Between a servo motor and the strain wave reducer under it, this part centres the one on the other and keeps the reducer's grease in. From the reducer's top face (z = 0), the reducer offers a 107 mm flange, a 67 mm spigot 3 mm high and four screw holes for M5 on a 96 mm circle, and between those four M5 screws with 8.5 mm heads that must stay tight while the motor is out; the motor's face lies at z = 24, with a 50 mm pilot 3 mm high and four M5 on a 70 mm circle. A 22 mm hub turns through the middle at up to 5,400 rpm in a 22 x 35 x 7 mm lip seal, the motor gives 1.27 N m and weighs 1.3 kg, the casting around leaves a 109 mm bore, and 500 are made a year.

Every fit here is round and on one axis, so the part is turned from 6061-T6 bar, then drilled and notched.

Below, a 67 mm recess takes the reducer's spigot. It is 4 mm deep, so the 3 mm spigot never bottoms and the flange faces meet. A corner groove at its mouth, 1.5 mm deep, squeezes a 2 mm O-ring round the spigot. Above, a 50 mm bore centres the motor, and a 35 mm bore under it holds the lip seal. At 5,400 rpm the seal's lip runs at π x 0.022 x 90 = 6.2 m/s, so I specify FKM rubber.

The flange is 10 mm thick and takes four long M5 screws through to the casting. Between them, four notches 10 mm wide run out at the rim and leave the reducer's own screw heads free. The motor and adapter can thus come off while the reducer stays bolted down. The boss above is 84 mm across, just inside the notches.

CAD program (build123d, mm):

```python
"""Elbow adapter."""

from functools import cache
from math import cos, radians, sin, tan
from types import SimpleNamespace as Sizes
from build123d import *

DOWN = (Align.CENTER, Align.CENTER, Align.MAX)


def polar(r, angle):
    return r * cos(radians(angle)), r * sin(radians(angle))


def ring(pcd, count, start=0):
    return [polar(pcd / 2, start + k * 360 / count) for k in range(count)]


PITCH = {3: 0.5, 4: 0.7, 5: 0.8, 6: 1, 8: 1.25, 10: 1.5, 12: 1.75}
TAP_DRILL = {3: 2.5, 4: 3.3, 5: 4.2, 6: 5, 8: 6.8, 10: 8.5}
CLEAR = {3: 3.4, 4: 4.5, 5: 5.5, 6: 6.6, 8: 9, 10: 11, 12: 13.5}
RUN_OUT, DRILL_POINT, LEAD_IN = 3, 140, 0.5  # pitches drilled beyond a thread; point angle; chamfer of every seat
SERVO_400 = Sizes(frame=60, length=120, flange=7, corner=40, pilot=50, pcd=70, screw=5, shaft=14, shaft_l=30, key=(5, 18), rotor=32, end_screw=5)
SHAFT_SHOULDER = 3.5
ELBOW = Sizes(servo=SERVO_400, body_d=86, body_h=36, flange_d=107, flange_t=10, pilot_d=67, pilot_h=3, holes=ring(96, 4, 22.5), own_holes=ring(96, 4, 67.5), screw=5,
              out_d=63, out_h=21, out_holes=ring(42, 8, 22.5), out_screw=8, out_thread=16, dowel=(26, 0), teeth_d=63, wave_h=9,
              seal=(22, 35), seal_rubber="FKM", o_ring=67, adapter_t=10, boss_d=84, motor_z=70)
NOTCH_W = 10  # the screws in own_holes pass the adapter, and hold the reducer while its motor is out
SEAL_W = 7
O_GROOVE = (2.7, 1.5)
MOTOR_THREAD = 13


def outline(points, plane=Plane.XY, radius=0):
    with BuildSketch(plane) as sketch:
        with BuildLine():
            Polyline(*points, close=True)
        make_face()
        if radius:
            fillet(sketch.vertices(), radius)
    return sketch.sketch


def half_section(points):
    """(radius, height) corners, to be revolved about z."""
    return outline(points, Plane.XZ)


def on(plane, points):
    return [plane.location * Pos(*point) for point in points]


def level(z, down=False):
    """A face at that height; from below, x stays and y turns over."""
    return Plane((0, 0, z), (1, 0, 0), (0, 0, -1 if down else 1))


def point_length(d, angle=DRILL_POINT):
    return d / 2 / tan(radians(angle / 2))


@cache
def tapped(size, depth):
    """A blind thread under z = 0, with its run-out and the drill's point."""
    core, end = TAP_DRILL[size] / 2, depth + RUN_OUT * PITCH[size]
    with BuildPart() as hole:
        revolve(half_section([(0, 0), (size / 2, 0), (size / 2, -depth), (core, -depth), (core, -end), (0, -end - point_length(2 * core))]), Axis.Z)
    return hole.part


def cut(shape, places):
    with Locations(*places):
        add(shape, mode=Mode.SUBTRACT)


def drill(d, depth, places):
    with Locations(*places):
        Cylinder(d / 2, depth, align=DOWN, mode=Mode.SUBTRACT)


def adapter_section(unit):
    """From the face that lies on the reducer to the motor's face."""
    top, c = unit.motor_z - unit.body_h - unit.flange_t, LEAD_IN
    pilot, motor, seal, boss, rim = unit.pilot_d / 2, unit.servo.pilot / 2, unit.seal[1] / 2, unit.boss_d / 2 - 0.08, unit.flange_d / 2
    well, lip = top - SHAFT_SHOULDER, top - SHAFT_SHOULDER - SEAL_W - 1
    return Sizes(top=top, through=2 * seal - 6,
                 gear_side=[(pilot + O_GROOVE[0], 0), (pilot + O_GROOVE[0], O_GROOVE[1]), (pilot + 0.3, O_GROOVE[1]), (pilot, O_GROOVE[1] + 0.3), (pilot, unit.pilot_h + 1), (seal - 3, unit.pilot_h + 1)],
                 motor_side=[(motor + c, top), (motor, top - c), (motor, well), (seal + c, well), (seal, well - c), (seal, lip), (seal - 3, lip)],
                 outside=[(boss - 1, top), (boss, top - 1), (boss, unit.adapter_t), (rim - c, unit.adapter_t), (rim, unit.adapter_t - c), (rim, 0)])


def adapter_notches(unit):
    with BuildSketch() as notches:
        for hole in map(Vector, unit.own_holes):
            SlotCenterPoint(hole + hole.normalized() * NOTCH_W / 2, hole, NOTCH_W)
    return notches.sketch


unit = ELBOW

section = adapter_section(unit)
with BuildPart() as part:
    revolve(half_section(section.gear_side + section.motor_side[::-1] + section.outside), Axis.Z)
    drill(CLEAR[unit.screw], unit.adapter_t, on(level(unit.adapter_t), unit.holes))
    if unit.own_holes:
        extrude(adapter_notches(unit), unit.adapter_t, mode=Mode.SUBTRACT)
    cut(tapped(unit.servo.screw, MOTOR_THREAD), on(level(section.top), ring(unit.servo.pcd, 4, 45)))

result = part.part
```
